This plate spreads the load of a robot pedestal onto a concrete floor. Datum: the pedestal's vertical axis, x forward.

- A hexagonal steel column stands on the plate, 684 mm across flats and centred, with two corners on the x axis.
- Four M20 anchors stand in the slab at x ±320, y ±410 mm. Dealers sometimes hit reinforcement when drilling, so give them other places too.
- The worst overturning moment at floor level is 14 kN m, from any direction.
- The floor space is 1.1 m square. People walk past it.

It stands indoors and is made to order, one per pedestal, so 1,500 a year at the very most.

The anchors set the size. At 410 mm from the axis, with 50 mm of metal beyond their centres, the plate becomes 920 mm square. That fits the floor space and leaves at least 65 mm outside the column's corners for a weld.

The worst moment comes across a diagonal: 14 / 4 × √(1/0.32² + 1/0.41²) = 14 kN on one anchor. The nearest column corner is 140 mm away. Spread over about 280 mm of width, a 20 mm plate bends at 14,000 × 140 / (280 × 20² / 6) = 105 MPa, which S235 takes.

I laser-cut it, since a made-to-order flat piece needs no tooling. It has 20 holes of 22 mm, repeated every quarter turn, so there are 16 spares. The four corners are cut off by 80 mm and rounded, which keeps sharp points out of the walkway and still leaves about 50 mm beyond the centres of the corner holes.

The part in CadQuery (millimetres):

```python
"""Foot plate."""

import cadquery as cq

FOOT_SIDE, FOOT_T, FOOT_CORNER, FOOT_HOLE = 920, 20, 80, 22
FOOT_HOLES = [(410, 70), (410, -70), (410, 320), (410, -320), (385, 385)]  # on each side

FOOT_SPOTS = [p for u, v in FOOT_HOLES for p in ((u, v), (-v, u), (-u, -v), (v, -u))]


def make_foot_plate():
    return (
        cq.Workplane("XY")
        .box(FOOT_SIDE, FOOT_SIDE, FOOT_T, centered=(True, True, False))
        .edges("|Z").chamfer(FOOT_CORNER)
        .edges("|Z").fillet(10)
        .faces(">Z").workplane(origin=(0, 0, FOOT_T))
        .pushPoints(FOOT_SPOTS)
        .hole(FOOT_HOLE)
    )


result = make_foot_plate()
```
